This part closes an air filter's housing and plugs the filter into the inlet of a pneumatic spindle, whose push-in fitting takes a 6 mm tube 17 mm deep and leads to a pipe of 3.2 mm bore. Taking the housing's end face as datum, its mouth is 10.8 mm across for 1.5 mm and seals with a 9 x 1 O-ring, an M10 x 0.5 thread follows, and 12.8 mm deep lies the rim of the filter element, which a 7 x 1 O-ring must seal and hold down. Oiled air passes at up to 5 bar with coolant outside, the hose can tug sideways with 50 N at a point 44 mm from the datum on the housing's side, the joint is opened with spanners for cleaning, and one goes with each of 1,000 spindles a year.

One end must seal a filter and the other must act as a 6 mm tube. It is turned from stainless 303, which cuts freely and stands coolant.

The threaded end reaches 12 mm into the housing. That leaves 0.8 mm above the element's rim, so the 1 mm O-ring there is squeezed 20% and presses the element down. A 9.2 mm neck squeezes the second O-ring equally in the 10.8 mm mouth, under a 12 mm shoulder.

The 6 mm tube beyond the 8 mm spanner flats is 18 mm long, which keeps them 1 mm clear of the fitting.

The 3.5 mm bore is wider than the pipe's 3.2. At the fitting's mouth the tug has a lever of 44 + 9 = 53 mm: 50 x 53 / 18.7 mm³ = 141 MPa, below the steel's yield of about 240. The stem's 5.2 mm groove lies 11 mm inside the fitting; its strength and grip there have to be tested.

The model, in FreeCAD:

```python
"""Filter stem. Its z runs from the threaded end to the tube's end; the housing's end face lies at z = 12."""

import FreeCAD as App
import Part
from FreeCAD import Vector

EDGE = 0.2
LEAD_IN = 0.4
STEM_D = 6
FILTER_BORE = 3.5
FILTER_THREAD = 10
STEM_IN = 12
STEM_SEAL_W = 1.5
STEM_L, STEM_AF, STEM_FLAT_Z, STEM_FLAT_W = STEM_IN + 26, 8, STEM_IN + 4, 4


def steps(*rows):
    """A turned contour from rows of (diameter, end), or (diameter, diameter, end) for a cone."""
    ends = [0] + [row[-1] for row in rows]
    return [(row[0], row[-2], z0, z1) for row, z0, z1 in zip(rows, ends, ends[1:])]


def root(d):
    """The relief's diameter at a fine thread."""
    return d - 2 * LEAD_IN


STEM_OUT = steps((root(FILTER_THREAD), FILTER_THREAD, LEAD_IN), (FILTER_THREAD, STEM_IN - STEM_SEAL_W),
                 (root(FILTER_THREAD), STEM_IN), (12, STEM_FLAT_Z), (9.5, STEM_FLAT_Z + STEM_FLAT_W),
                 (STEM_D, STEM_L - 6), (5.2, STEM_L - 4), (STEM_D, STEM_L))
STEM_BORE = steps((FILTER_BORE, STEM_L))


def contour(rows, inside=False):
    """The corners (radius, z) of turned steps, with their free edges broken."""
    way, points = (-1 if inside else 1), []
    for before, step, after in zip([None, *rows], rows, [*rows[1:], None]):
        d0, d1, z0, z1 = step
        r0, r1 = d0 / 2, d1 / 2
        drops = (way * (r0 - before[1] / 2) if before else 1, way * (r1 - after[0] / 2) if after else 1)
        c0, c1 = (EDGE if r0 == r1 and drop > EDGE + 0.15 else 0 for drop in drops)
        points += [(r0 - way * c0, z0), (r0, z0 + c0), (r1, z1 - c1), (r1 - way * c1, z1)]
    return list(dict.fromkeys((round(r, 5), round(z, 5)) for r, z in points))


def half_section(outside, bore):
    """The face that a turned piece is revolved from."""
    corners = contour(outside) + contour(bore, inside=True)[::-1]
    points = [Vector(r, 0, z) for r, z in corners]
    return Part.Face(Part.makePolygon(points + points[:1]))


def outside_flats(across, count, z, width):
    """What is cut away, from height z, to leave evenly spaced flats."""
    block = Part.makeBox(across, 2 * across, width, Vector(across / 2, -across, z))
    return [block.rotated(Vector(0, 0, 0), Vector(0, 0, 1), i * 360 / count) for i in range(count)]


stem = half_section(STEM_OUT, STEM_BORE).revolve(Vector(0, 0, 0), Vector(0, 0, 1), 360)
stem = stem.cut(outside_flats(STEM_AF, 2, STEM_FLAT_Z, STEM_FLAT_W)).removeSplitter()

result = stem
Part.show(result)
```
